Lower, telescoping part of a wearable seat's leg. Heights are from its height button's axis; depths from the leg's axis.

- Shin above: bore 35.6, with parallel lands at 35.4 and a front key 3.6 wide, standing in to 15.3. Its bulkhead is 21.5 up, with ribs down to 10.3: one 4 wide across, one 3.6 wide fore and aft, and a 13 round boss where they cross, 0.7 behind the leg's axis. Its mouth is 190 down when closed; the leg extends 132.
- Button: 12.6 square, facing rearward, with ears 4.2 high to 9.1 each side, their rear faces 7 behind the axis. Its 7 mm spring seats 12.5 in front of the axis. A 2 × 16 pin, driven from above, keeps it in.
- Shoe link's lug: 20 × 18 plate, 203 down, back face 17.6 forward; two 3.8 square pegs 12 apart and a central 3.5 tapping screw.
- Rubber foot: pushed on from below, top face 212.5 down, socket 17.6 × 19.6 × 17, with a groove 0.8 deep in its left and right walls, 10 to 12.4 below the top face.
- At the sole, 237.5 down: 707 N along the leg and 203 N across, fore and aft.

Keep it light. Yearly need: 40,000.

At full extension the sole is 179 below the shin's mouth, so the leg bends with 203 × 0.179 = 36 N m. A moulded tube would need a long core and would still have to be cut open for button and lug. I use an open section in PA6-GF30, parted on a middle web 1.4 thick. Only the button pin's hole runs along the leg, where the two mould halves cannot form it: it takes a 2 mm core drawn out upward.

Fore-and-aft bending wants material at front and back: two rails, 2.6 thick, run there on either side of the centre line. Flanks 3.2 thick close the sides, and diamond ribs brace all four. The outside is 35 round and runs on the shin's lands; a keyway stops it turning.

A horn at the front rises past the bulkhead's ribs, to 21 above the button. It keeps 80 mm of guide at full length when the floor pushes the sole rearward, where a flat top would leave 68. Under a forward push the leg's top bears at the back, and has only those 68.

The foot's stub is 18 × 20 with a 0.8 barb, slightly larger than the socket, so the rubber grips it. The stub is cored between three walls to avoid a thick lump.

The model, in build123d:

```python
"""Inner leg. Its axis is z and +y is the front; z = 0 lies 165.5 above the button's axis."""

import functools
import math
from build123d import *

WALL = 3
DRAFT = 1
RIB_DRAFT = 0.5
PLAY = 0.3
TUBE_R = 21.2
FORK_HALF = 32
KEY_Y = 15.3
WINDOW_R = 2.5
WINDOW_Z = -165.5
BULKHEAD_T = 3.5
LATTICE_RIB = 1.1
SELECTOR = 18
SELECTOR_Z = -131.5
LEG_R, LEG_TOP, LEG_BOTTOM, LEG_FIELD, LEG_WEB, LEG_LATTICE = 17.5, -155.5, -378, 14.3, 1.4, 19
RAIL_IN, RAIL_OUT = 2.1, 4.7
HORN_Y, HORN_HALF = 7, 7  # it reaches up beside the bulkhead's rib and lengthens the guide
BUTTON = 12.6
BUTTON_EAR = 9.1
BUTTON_SHOULDER = -7
BUTTON_FLOOR = 12.5
KEEP_D = 2
KEEP_L = 16
STUB_W, STUB_D, STUB_H, STUB_WALL, STUB_CROWN = 18, 20, 17, 2.4, (3, 2)  # the leg's end stands on 8 of solid rubber
BARB = 0.8
BARB_H = 2.4
BARB_DEPTH = 10
ROOT_Y, ROOT_Z = 32.6, -368.5
CLEVIS_HALF = 9.5
CLEVIS_REACH = 11
LUG_H, LUG_T, PEG_X, PEG_D = 18, 4, 6, 3.8
SIDES = (-1, 1)
DOWNWARD = (Align.CENTER, Align.CENTER, Align.MAX)


def tan(angle):
    return math.tan(math.radians(angle))


FLOOR_Z = SELECTOR_Z - SELECTOR / 2 - 0.05
LUG_Y = ROOT_Y - CLEVIS_REACH - LUG_T
POCKET_H = BUTTON + 0.5
BUTTON_KEEP = (BUTTON_EAR - KEEP_D / 4, BUTTON_SHOULDER - KEEP_D / 2)


def facing(y):
    """A sketch plane across the leg at depth y, with x to the right and z up; it faces the rear."""
    return Plane.XZ.offset(-y)


def outline(plane, *corners):
    """A closed outline; a corner's third number rounds it."""
    with BuildSketch(plane) as sketch:
        Polygon(*[corner[:2] for corner in corners], align=None)
        for corner in corners:
            if len(corner) > 2:
                fillet(sketch.vertices().sort_by_distance((*corner[:2], 0))[0], corner[2])
    return sketch.sketch


def flank(x, y=0, z=0, along_y=0, along_z=0):
    """A side face through (x, y, z) that moves out along +x by these angles as y and z rise."""
    return Plane((x, y, z), z_dir=(1, -tan(along_y), -tan(along_z)))


def web(profile, outer, inner=None):
    """A side profile filled between a flank and its mirror image, or as a pair of walls between two flanks."""
    with BuildPart() as part:
        extrude(profile, amount=2 * FORK_HALF, dir=(1, 0, 0))
        split(bisect_by=outer, keep=Keep.BOTTOM)
        if inner:
            split(bisect_by=inner, keep=Keep.TOP)
        mirror(about=Plane.YZ)
    return part.part


def diamonds(y, half, top, bottom, pitch, level, clear, squared=()):
    """The pockets between diagonal ribs in a field at depth y, one of them at that level, clear of some rectangles (x, z, width, length).
    Those at the squared ends run out straight."""
    side = pitch / math.sqrt(2) - LATTICE_RIB
    rows = range(math.floor(2 * (bottom - level) / pitch), math.ceil(2 * (top - level) / pitch) + 1)
    with BuildSketch(facing(y)) as sketch:
        with Locations(*[(column * pitch / 2, level + row * pitch / 2) for row in rows for column in range(-2, 3) if (row + column) % 2 == 0]):
            Rectangle(side, side, rotation=45)
        for z in squared:
            with Locations((0, z)):
                Rectangle(2 * half, 2 * pitch / 3)
        with Locations((0, (top + bottom) / 2)):
            Rectangle(2 * half, top - bottom, mode=Mode.INTERSECT)
        for x, z, width, length in clear:
            with Locations((x, z)):
                Rectangle(width, length, mode=Mode.SUBTRACT)
    return [face for face in sketch.sketch.faces() if face.area > 12]


def button_pocket(size, radius, ears, mouth, floor):
    """The room for a button along y, and for its ears, which reach from one x to the other."""
    with BuildPart() as pocket:
        with BuildSketch(facing(mouth)):
            RectangleRounded(size + 0.7, size + 0.7, radius)
            with Locations((sum(ears) / 2, 0)):
                RectangleRounded(ears[1] - ears[0] + 0.9, size / 3 + 0.9, 0.6)
        extrude(amount=mouth - floor, taper=RIB_DRAFT)
    return pocket.part


def foot_stub(less=0):
    """The barbed stub that carries the foot, or the foot's socket, which is so much less a side. Its end follows the crown of the sole"""
    x, y, (run, rise) = STUB_W / 2 - less, STUB_D / 2 - less, STUB_CROWN
    edge = [(x, 1), (x, -BARB_DEPTH), (x + BARB, -BARB_DEPTH), (x + BARB, -BARB_DEPTH - 0.6), (x, -BARB_DEPTH - BARB_H), (x, 1 - STUB_H), (x - 1, -STUB_H)]
    crown = [(y, 1), (y, rise - STUB_H), (y - run, -STUB_H - 0.1)]
    with BuildPart() as stub:
        extrude(outline(facing(0), *edge, *[(-u, v) for u, v in reversed(edge)]), amount=y, both=True, taper=RIB_DRAFT)
        extrude(outline(Plane.YZ, *crown, *[(-u, v) for u, v in reversed(crown)]), amount=STUB_W, both=True, mode=Mode.INTERSECT)
    return stub.part


@functools.cache
def make_inner_leg():
    """About its own axis. Two rails and two flanks carry the bending; diamond ribs brace them on both sides of a middle web."""
    top, bottom, crown, horn = WINDOW_Z - POCKET_H / 2 - 3.5, LEG_BOTTOM + 3, LEG_R * tan(DRAFT), FLOOR_Z - BULKHEAD_T - PLAY
    depth = LEG_R + 1 - LEG_WEB / 2
    with BuildPart() as leg:
        revolve(outline(Plane.XZ, (0, LEG_BOTTOM), (LEG_R - 3, LEG_BOTTOM), (LEG_R, LEG_BOTTOM + 3), (LEG_R, horn - 1.5), (LEG_R - 1, horn), (0, horn)))
        ends = outline(Plane.YZ, (0, LEG_BOTTOM + 0.02), (2 * LEG_R, LEG_BOTTOM + 2 * crown), (2 * LEG_R, LEG_TOP - 2 * crown), (0, LEG_TOP - 0.02),
                       (1.2 - LEG_R, LEG_TOP - crown), (-LEG_R - 1, LEG_TOP - 3), (-LEG_R - 1, LEG_BOTTOM + crown))
        with BuildPart(mode=Mode.INTERSECT):
            extrude(ends, amount=2 * LEG_R, both=True)
            add(web(outline(Plane.YZ, (HORN_Y, LEG_TOP - 1), (HORN_Y, horn - crown), (LEG_R + 1, horn - 0.02), (LEG_R + 1, LEG_TOP - 1)), flank(HORN_HALF, HORN_Y, 0, RIB_DRAFT)))
        keyway = outline(Plane.YZ, (HORN_Y - 1, horn + 1), (HORN_Y - 1, LEG_TOP - crown), (KEY_Y - PLAY, LEG_TOP - crown - 0.2), (KEY_Y - PLAY, ROOT_Z), (TUBE_R, ROOT_Z), (TUBE_R, horn + 1))
        add(web(keyway, flank(RAIL_IN + 0.02, LEG_R + 1, 0, RIB_DRAFT)), mode=Mode.SUBTRACT)
        with BuildSketch(facing(LUG_Y)):
            with Locations((0, ROOT_Z)):
                RectangleRounded(2 * CLEVIS_HALF, LUG_H, 1.5)
        extrude(amount=LUG_Y - 8, taper=-RIB_DRAFT)
        with Locations((0, 0, LEG_BOTTOM)):
            add(foot_stub())
        for side in SIDES:
            with BuildSketch(facing(side * STUB_D / 2)):  # the stub is cored between three walls
                with Locations((0, LEG_BOTTOM - (STUB_H - WALL - 1) / 2)):
                    with GridLocations((STUB_W - STUB_WALL) / 2, 1, 2, 1):
                        RectangleRounded((STUB_W - 3 * STUB_WALL) / 2, STUB_H - WALL - 1.2, 0.8)
            extrude(amount=side * (STUB_D - LEG_WEB) / 2, taper=RIB_DRAFT, mode=Mode.SUBTRACT)
        with BuildSketch(facing(LEG_R + 1)):  # coring and peg holes in the lug's seat
            with Locations(*[(0, ROOT_Z + side * 5.4) for side in SIDES]):
                Rectangle(2 * CLEVIS_HALF - 4, 3)
            with Locations(*[(side * PEG_X, ROOT_Z) for side in SIDES]):
                Rectangle(PEG_D + 0.2, PEG_D + 0.2)
            with Locations(*[(side * (LEG_FIELD - 1.6), ROOT_Z + 1) for side in SIDES]):
                Rectangle(3.2, LUG_H - 4)
            with Locations((0, ROOT_Z)):
                Circle(1.5)  # pilot for ST3.5
        extrude(amount=depth, taper=RIB_DRAFT, mode=Mode.SUBTRACT)
        for side in SIDES:
            with BuildSketch(facing(side * (LEG_R + 1))):
                with Locations(*[(x * (LEG_FIELD - 1.4), WINDOW_Z) for x in SIDES]):
                    Rectangle(2.8, POCKET_H + 2)
            extrude(amount=side * depth, taper=RIB_DRAFT, mode=Mode.SUBTRACT)
        with Locations((0, 0, WINDOW_Z)):
            add(button_pocket(BUTTON, WINDOW_R - 0.5, (-BUTTON_EAR, BUTTON_EAR), -LEG_R, BUTTON_FLOOR), mode=Mode.SUBTRACT)
        with Locations((*BUTTON_KEEP, LEG_TOP + 1)):
            Cylinder(KEEP_D / 2, KEEP_L + 1.5, align=DOWNWARD, mode=Mode.SUBTRACT)
        rails = [(side * (RAIL_IN + RAIL_OUT) / 2, top, RAIL_OUT - RAIL_IN, 2 * (top - LEG_BOTTOM)) for side in SIDES]
        level, over_lug = bottom + LEG_LATTICE / 2, ROOT_Z + LUG_H / 2 + 0.5
        extrude(diamonds(-LEG_R - 1, LEG_FIELD, top, bottom, LEG_LATTICE, level, rails, [top]), amount=-depth, taper=RIB_DRAFT, clean=False, mode=Mode.SUBTRACT)
        extrude(diamonds(LEG_R + 1, LEG_FIELD, top, over_lug, LEG_LATTICE, level, rails, [top, over_lug]), amount=depth, taper=RIB_DRAFT, clean=False, mode=Mode.SUBTRACT)
    return leg.part


result = make_inner_leg()
```
